In a telescopic fork, a chain pulley runs on a ball bearing beside a steel block. Design the pin that carries it.

Distances are from the block's face, along the pulley's axis.

- The block is 20 mm thick, with room for a hole of up to 10 mm right through.
- A loose spacer, 17 mm outside and 12.2 mm bore, fills the first 4 mm.
- The bearing, 12 mm bore and 10 mm wide, follows from 4 to 14 mm. Its inner ring must be clamped; the pulley turns.
- The chain loads the pulley with up to 4.8 kN across the axis.
- A gear rack begins 33 mm from the face, so the pin must end before 30 mm.
- It is fitted from the pulley's side, with a spanner.
- Indoors, dusty. 80 a year.

4.8 kN acts 9 mm from the block, which makes 43 Nm at its face. A 10 mm thread alone should not bend under that, so the pin is a shoulder screw that clamps the stack. Keeping the spacer's 17 mm face closed takes about 13 kN of preload, which an M10 thread in 42CrMo4 can give.

The pin is turned in one piece: an M10 thread that reaches 18 mm into the block, a groove, an 11.99 mm shank for the bearing, and a 17 mm head. The shank begins 0.5 mm above the block's face. It therefore never bottoms, and the head presses on the bearing's inner ring and the spacer.

A full M10 thread can't be cut to within 0.5 mm of a shoulder, and its incomplete last turn would jam in the block before the head clamps. The groove next to the shank, 7.7 mm in diameter and 3 mm wide, therefore ends the thread early. Its corners are rounded by 0.5 mm, so that the pin doesn't crack there. That leaves 15.5 mm of thread in the block, and 13 kN of preload puts 280 MPa on the groove, which 42CrMo4 bears.

The head is 6 mm long with two flats 13 mm apart for a spanner. The flats stop 1 mm short of the bearing, so a full round collar bears on the ring. The pin ends 20 mm from the block, well before the rack.

The part in FreeCAD (millimetres):

```python
"""Pulley pin."""

import FreeCAD as App
import Part
from FreeCAD import Vector

SIDES = (-1, 1)  # of the head, for its two flats
LANE_X = 36
PULLEY_W = 14
DOG = (20, 56, 26)


def stepped(start, outside, edge=0.5):
    """Half section of a turned piece. Steps are (diameter, Z where it ends); outer corners are chamfered."""
    starts = [start, *[z for _, z in outside]]
    corners = [Vector(d / 2, 0, z) for (d, z1), z0 in zip(outside, starts) for z in (z0, z1)]
    corners += [Vector(0, 0, outside[-1][1]), Vector(0, 0, start)]
    points = []
    for a, b, c in zip(corners[-1:] + corners, corners, corners[1:] + corners[:1]):
        size = min(edge, (b - a).Length / 2.5, (c - b).Length / 2.5)
        if b.x and (b - a).cross(c - b).y < 0:
            points += [b + (a - b).normalize() * size, b + (c - b).normalize() * size]
        else:
            points.append(b)
    return Part.Face(Part.makePolygon(points + points[:1]))


PULLEY_BLOCK_X = LANE_X - PULLEY_W / 2 - 2 - DOG[0] / 2
PULLEY_BEARING = (12, 32, 10)
THREAD_RELIEF = (7.7, 3, 0.5)  # groove between thread and shank: diameter, width, corner radius


def shoulder_pin(thread, thread_l, d, length, head_d, head_l, flats):
    """Its shank stops short of the seat, so that the head clamps bearing and spacer."""
    relief_d, relief_w, relief_r = THREAD_RELIEF
    half = stepped(-thread_l, [(thread, 0.5 - relief_w), (relief_d, 0.5), (d, length), (head_d, length + head_l)], edge=0.4)
    pin = half.revolve(Vector(0, 0, 0), Vector(0, 0, 1), 360)
    pin = pin.makeFillet(relief_r, [e for e in pin.Edges if isinstance(e.Curve, Part.Circle) and e.Curve.Radius < relief_d / 2 + 0.1])
    for s in SIDES:
        x = s * (flats + head_d) / 2
        pin = pin.cut(Part.makeBox(head_d, head_d, head_l, Vector(x - head_d / 2, -head_d / 2, length + 1)))
    return pin


PULLEY_GAP = LANE_X - PULLEY_BLOCK_X - DOG[0] / 2 - PULLEY_BEARING[2] / 2
PULLEY_PIN = (10, 18, PULLEY_BEARING[0] - 0.01, PULLEY_GAP + PULLEY_BEARING[2], 17, 6, 13)


def make_pulley_pin():
    return shoulder_pin(*PULLEY_PIN)


result = make_pulley_pin()
Part.show(result)
```
